Job: close the servo hatch under a drone's right tail panel, and come off again when the servo is changed.

1. The hatch is 39 mm along the hinge line and 48 mm across it, with 4 mm corners, in a skin that curves from front to back.
2. The servo's arm comes out through the cover. It is 2 mm thick, swings in a plane 16 mm inboard of the hatch's middle, and its shaft lies 8 mm aft of the middle. It is 16 mm long, 5 mm wide at its end, and swings 25 degrees each way.
3. It must come off by hand, and the skin, 1 mm thick, takes no screws. Air suction is 0.6 kPa.
4. It should hardly stand out from the skin.
5. 120 a year.

I hold it with adhesive tape, which needs no holes and peels off by hand. A flat plate would stand off this curved skin at two edges, and the tape would let go. So the cover takes the skin's own curve, 0.1 mm outside it, and is only 0.8 mm thick. Resin printing makes such a thin, smooth shell without a tool.

It measures 49 x 55 mm with 7 mm corners, which gives a 5 mm margin at the sides of the hatch and 3.5 mm at its ends. Suction pulls with 0.0006 x 49 x 55 = 1.6 N, little for tape.

The arm's end sweeps 2 x 16 x sin 25° = 13.5 mm, and with its width 18.5 mm. A slot 22 mm long clears that. At 5 mm wide it leaves 1.5 mm on each side of the arm.

The model, in CadQuery:

```python
"""Right tail cover.

x = 0 at the panel's root, with outboard toward -x; y runs aft from the drone's nose; z = 0 in the panel's chord plane, with the outside of the cover toward -z.
The hatch's middle lies at x = -50.5, y = 1150, and the hinge line runs 6.4 degrees off x, aft as it goes outboard.
"""

import math
import cadquery as cq

SEAM = 0.09  # from a formed half's rim to its parting plane
SKIN = 1.0
TAIL = [(0, 1048, 1251), (277, 1156, 1282)]
TAIL_FOIL = (0.024, 0.052, 0.050, 46, 0.085)
RUDDER_X = (18, 274)
RUDDER_CHORD = 32
SERVO_AT = (-66, -2.8)
HORN_X = 8
SERVO_MIDDLE = -8
SERVO_HATCH_X = 16
SERVO_HATCH = (39, 48)
ARM_SLOT = (22, 5)


def surface(foil, chord, wall=0.0):
    """One surface of an aerofoil as (y, height), trailing edge at y = 0: the six poles of its curve, and the end of its flat aft part."""
    nose, shoulder, crest, flat, slope = foil
    edge = SEAM + SKIN - wall
    reach = flat + 0.3 * (0.75 * chord - flat)
    points = [(-chord, 0), (-0.998 * chord, nose * chord), (-0.9 * chord, shoulder * chord), (-0.5 * chord - 0.35 * flat, crest * chord),
              (-reach, slope * reach), (-flat, slope * flat), (0, 0)]
    shifts = [(wall, SEAM), (wall, SEAM - 1.2 * wall), (0.3 * wall, -0.95 * wall), (0, -wall), (0, edge), (0, edge), (0, edge)]
    lowest = (SEAM, SEAM + 0.2, SEAM + 0.2, SEAM + 0.2, -wall, -wall, -wall)
    return [(y + dy, max(z + dz, low)) for (y, z), (dy, dz), low in zip(points, shifts, lowest)]


def skin_wire(x, outer, inner):
    """The section of one skin."""
    return (
        cq.Workplane("YZ", origin=(x, 0, 0))
        .bezier(outer[:6])
        .lineTo(*outer[6])
        .lineTo(*inner[6])
        .lineTo(*inner[5])
        .bezier(inner[4::-1], includeCurrent=True)
        .close()
        .val()
    )


def tail_row(x):
    """Leading and trailing edge of the tail panel, straight to the second row."""
    return [a + (b - a) * x / TAIL[1][0] for a, b in zip(TAIL[0][1:], TAIL[1][1:])]


def tail_points(x, up, wall=0.0):
    lead, trail = tail_row(x)
    swept = wall * (math.hypot(1, (lead - tail_row(x - 1)[0])) - 1)  # the wall is measured square to the leading edge
    return [(trail + y + swept * share, up * z)
            for (y, z), share in zip(surface(TAIL_FOIL, trail - lead, wall), (1, 1, 0.8, 0, 0, 0, 0))]


TAIL_SWEEP = math.degrees(math.atan2(TAIL[1][2] - TAIL[0][2], TAIL[1][0]))
# the hinge line, brought down to the chord plane
RUDDER_PLAN = cq.Location((0, TAIL[0][2], 0), (0, 0, 1), TAIL_SWEEP) * cq.Location((RUDDER_X[0] - 3, -RUDDER_CHORD, 0))
TAIL_HATCH = RUDDER_PLAN * cq.Location((HORN_X + SERVO_HATCH_X, SERVO_AT[0] + SERVO_MIDDLE, 0))


def servo_cover_plan(toward_arm):
    plane = cq.Plane(TAIL_HATCH)
    slot = (
        cq.Workplane(plane)
        .center(toward_arm * SERVO_HATCH_X, -SERVO_MIDDLE)
        .slot2D(*ARM_SLOT, 90)
        .extrude(20, both=True)
    )
    return (
        cq.Workplane(plane)
        .box(SERVO_HATCH[0] + 10, SERVO_HATCH[1] + 7, 40)
        .edges("|Z")
        .fillet(7)
        .cut(slot)
    )


def make_left_tail_cover():
    """Over the servo's hatch; it follows the lower skin."""
    patch = cq.Solid.makeLoft([skin_wire(x, tail_points(x, -1, -0.9), tail_points(x, -1, -0.1)) for x in (10, 100)], True)
    return cq.Workplane(obj=patch).intersect(servo_cover_plan(-1))


result = make_left_tail_cover().mirror("YZ")
```
